The electronics hub of a cargo drone is a flat box between two plates. This part closes one of its long sides against spray and carries half of the canopy's fixings.

Datum: hub centre, midway between the plates; x points out through this side, z up.
- Plates: 3 mm thick, inner faces at z = ±32. Each has two slots of 2.2 x 20.2 mm, centred at x = 182, y = ±85.
- Arm blocks at both ends, on lines at 45° to x: end faces 208 mm from the centre, side faces 35 mm from the arm's axis. Close the gap up to them.
- Canopy: two press-in M4 standoffs with 7.1 mm bodies, along x at y = ±45, z = -21. Each takes about 10 N.
- Outdoors, -20 to 60 °C.
- 200 a year.

The wall has to fill a 64 mm gap, find its own place and hold two light fixings. Laser-cut 5052 sheet, 2 mm thick, does this without tooling and bends without cracking.

The sheet is 63.8 mm high, so it never holds the plates apart. Four tabs, 20 mm long, enter the plates' slots and locate it without screws. They reach 2.5 mm into the 3 mm plates, so nothing stands proud outside.

Both ends are bent in by 45°. Each then lies flush with an arm block's end face and stops 0.2 mm short of its side, which closes the corner without another piece. The bends also stiffen the long flat.

Two 7.1 mm holes take the canopy's standoffs.

The part in build123d (millimetres):

```python
"""Side wall, drawn lying flat: x here is the brief's y, y is the brief's z, and z points outward from the inner face, which stands at the brief's x = 181."""

import math
from build123d import *

PLATE_T, HUB_GAP = 3, 64
WALL_AT, WALL_T = 181, 2
TAB_AT, TAB_L, TAB_PLAY = 85, 20, 0.2
ROOT_R = 172
ROOT_L = 72
ROOT_W = 70
CANOPY_SCREW_Y = 45
CANOPY_SCREW_Z = -21
Z = Vector(0, 0, 1)
ON_FLOOR = (Align.CENTER, Align.CENTER, Align.MIN)


def rod(at, way, d, length):
    """A cylinder that starts at a point and runs along a direction."""
    return Solid.make_cylinder(d / 2, length, Plane(at, z_dir=way))


def drill(at, way, d, depth):
    add(rod(at, way, d, depth), mode=Mode.SUBTRACT)


def outline(plane, corners):
    """A closed outline; a corner is (u, v) or (u, v, radius)."""
    with BuildSketch(plane) as sketch:
        with BuildLine():
            Polyline(*[c[:2] for c in corners], close=True)
        make_face()
        for u, v, radius in [c for c in corners if len(c) == 3]:
            fillet(sketch.vertices().sort_by_distance((u, v))[0], radius)
    return sketch.sketch


def turn_by(point, angle):
    c, s = math.cos(math.radians(angle)), math.sin(math.radians(angle))
    return (point[0] * c - point[1] * s, point[0] * s + point[1] * c)


WALL_H, TAB_H, WALL_BEND = HUB_GAP - TAB_PLAY, HUB_GAP + 2 * PLATE_T - 1, 45
WALL_CORNER = (ROOT_R + ROOT_L / 2) * 2 ** 0.5 - WALL_AT - WALL_T
WALL_END = (WALL_AT + WALL_T - WALL_CORNER) / 2 ** 0.5 - ROOT_W / 2 - TAB_PLAY
WALL_HOLES = [(s * CANOPY_SCREW_Y, CANOPY_SCREW_Z, 7.1) for s in (1, -1)]  # M4 clinch standoffs
holes = WALL_HOLES

t, (along, down) = WALL_T, turn_by((1, 0), -WALL_BEND)
tip = (WALL_CORNER + WALL_END * along, t + WALL_END * down)
half = [(WALL_CORNER, t, 2 * t), tip, (tip[0] + t * down, tip[1] - t * along), (WALL_CORNER - t * math.tan(math.radians(WALL_BEND / 2)), 0, t)]
with BuildPart() as part:
    extrude(outline(Plane.XZ, half + [(-c[0], *c[1:]) for c in half[::-1]]), amount=WALL_H / 2, both=True)
    with Locations((TAB_AT, 0, 0), (-TAB_AT, 0, 0)):
        Box(TAB_L, TAB_H, t, align=ON_FLOOR)
    for x, y, d in holes:
        drill((x, y, 0), Z, d, t)

result = part.part
```
